- Ties a vacuum valve to a frame rail. Datum: the valve's vertical axis, at the height of its fixing holes.
- Valve: a flat side face 35 mm left of the axis, with two M5 threads 14 mm in front of and behind it.
- Rail: front face 56.1 mm behind the axis, reaching from 10.6 mm below to 14.4 mm above the datum. M5 bolts stick out of it 58 and 88 mm left of the axis.
- The valve is first clamped to its pipes. The bracket must then follow it by 3 mm in depth and 2 mm sideways and in height, without straining the joints.
- Load: about 210 N downwards on the valve, from an evacuated hose and the weights. The clamped pipe joint takes about half, which leaves 110 N for the bracket.
- Dry, indoors; fitted through a side opening. 30 a year.

The two faces stand square to each other, so an angle with one fold joins them: 3 mm stainless sheet, 30 mm wide, laser-cut.

The adjustment is split between the legs. The leg on the valve has two slots, 12 x 5.5 mm, which let an M5 screw shift 3.5 mm either way in depth. The leg on the rail has 10 mm holes, which give 2.5 mm sideways and in height. Heavy washers cover these holes. Plain clearance holes would pull the clamped pipes out of line as the screws are tightened.

Both legs stand on edge under the load. At most 110 N x 56 mm = 6.2 N m bends the 30 x 3 mm leg, which gives about 14 MPa even through a slot. The valve's axis lies 35 mm beside this leg, so the load also twists it with up to 3.9 N m: about 50 MPa in shear. The leg on the rail is twisted by up to the whole 6.2 N m before its first bolt: about 73 MPa. 304 yields in shear at about 120 MPa, so it stands both. Laid flat, the same strip would be ten times weaker in bending.

Stainless needs no paint, which would creep under the clamped washers.

CAD program (CadQuery, mm):

```python
"""Valve bracket. The leg on z = 0 lies on the valve's flat face, the leg at x = 0 on the rail.

x points forward from the rail, y up and z left. The brief's datum lies at x = 56.1, y = 0, z = -35.
"""

import cadquery as cq

SIDES = (-1, 1)
CLEAR = {3: 3.4, 4: 4.5, 5: 5.5, 6: 6.6, 8: 9}
VALVE_RAIL_Y = 410  # front face of the rail that carries the valves
CHAMBER_L = 235
REAR_T = 20
REAR_Y = CHAMBER_L + REAR_T
STUB_L = 30
KF_ARM = {16: 40, 40: 65}
KF_WEB = 3.9
STUB_Y = REAR_Y + STUB_L
LINE_Y = STUB_Y + KF_WEB + KF_ARM[40]
THROTTLE_FLAT = 35
THROTTLE_SCREW = 14
BRACKET_T = 3
VALVE_BOLT_X = (-58, -88)
BRACKET_SLOT = 12
BRACKET_HOLE = 10


reach = VALVE_RAIL_Y - LINE_Y
long = reach + THROTTLE_SCREW + BRACKET_SLOT
high = 12 - VALVE_BOLT_X[1] - THROTTLE_FLAT

bracket = (
    cq.Workplane("XZ")
    .polyline([(0, 0), (long, 0), (long, BRACKET_T), (BRACKET_T, BRACKET_T), (BRACKET_T, high), (0, high)])
    .close()
    .extrude(30 / 2, both=True)
)

# bend, inside radius BRACKET_T
bracket = (
    bracket.edges("|Y")
    .edges(cq.selectors.NearestToPointSelector((BRACKET_T, 0, BRACKET_T)))
    .fillet(BRACKET_T)
)
bracket = (
    bracket.edges("|Y")
    .edges(cq.selectors.NearestToPointSelector((0, 0, 0)))
    .fillet(2 * BRACKET_T)
)

slots = (
    cq.Workplane("XY")
    .pushPoints([(reach + s * THROTTLE_SCREW, 0) for s in SIDES])
    .slot2D(BRACKET_SLOT, CLEAR[5])
    .extrude(BRACKET_T)
)
holes = (
    cq.Workplane("YZ")
    .pushPoints([(0, -x - THROTTLE_FLAT) for x in VALVE_BOLT_X])
    .circle(BRACKET_HOLE / 2)
    .extrude(BRACKET_T)
)

result = bracket.cut(slots).cut(holes)
```
